The hand of a 63 mm pressure gauge turns on a hub with a 3 mm neck and must be read against ticks that end 21 mm from the axis, with a second scale outside them up to 23.6 mm; the finest divisions are 3.3 mm apart. Its rear face runs 2.3 mm in front of the dial and 1 mm in front of the dial's screw heads, the window is 5.9 mm in front of that face, and at rest it leans on a 1.2 mm pin 21.5 mm from the axis. Only a weak hairspring steadies it, so weight and imbalance disturb the reading, and 10,000 are needed a year for two gauges per product.

Low weight comes first, so the hand is stamped from 0.4 mm aluminium 5052-H32 and painted black to stand out on a pale dial. It reaches 23.5 mm from the axis, over nearly all of both scales and past the stop pin. From 2.6 mm at the centre it narrows to 0.7 mm at the tip, about a fifth of the finest division.

A tail 13.5 mm long widens to 4.4 mm and balances most of the front. The area moments are about 300 mm³ behind the axis and 370 mm³ ahead of it. A shallow notch forks the tail's end, so it is not mistaken for the tip.

Round the 3 mm hole the sheet widens to a 6 mm disc, which gives the hub a ring 1.5 mm wide to be fastened on. Corners have a 0.2 mm radius, half the sheet's thickness, which suits the stamping die.

The model, in FreeCAD:

```python
"""Pointer."""

import FreeCAD as App
import Part
from FreeCAD import Vector

POINTER_T = 0.4
POINTER_L = 23.5
POINTER_W = 2.6
POINTER_TIP = 0.7
HUB_NECK = 3

tail, fork = 13.5, 4.4
outline = [
    Vector(POINTER_L, -POINTER_TIP / 2, 0),
    Vector(POINTER_L, POINTER_TIP / 2, 0),
    Vector(0, POINTER_W / 2, 0),
    Vector(-tail, fork / 2, 0),
    Vector(1.5 - tail, 0, 0),
    Vector(-tail, -fork / 2, 0),
    Vector(0, -POINTER_W / 2, 0),
]
pointer = Part.Face(Part.makePolygon(outline + outline[:1])).extrude(Vector(0, 0, POINTER_T))
pointer = pointer.fuse(Part.makeCylinder(3, POINTER_T)).removeSplitter()
upright = [e for e in pointer.Edges if e.BoundBox.ZLength > POINTER_T / 2]
pointer = pointer.makeFillet(POINTER_T / 2, upright)
pointer = pointer.cut(Part.makeCylinder(HUB_NECK / 2, POINTER_T))

result = pointer
Part.show(result)
```
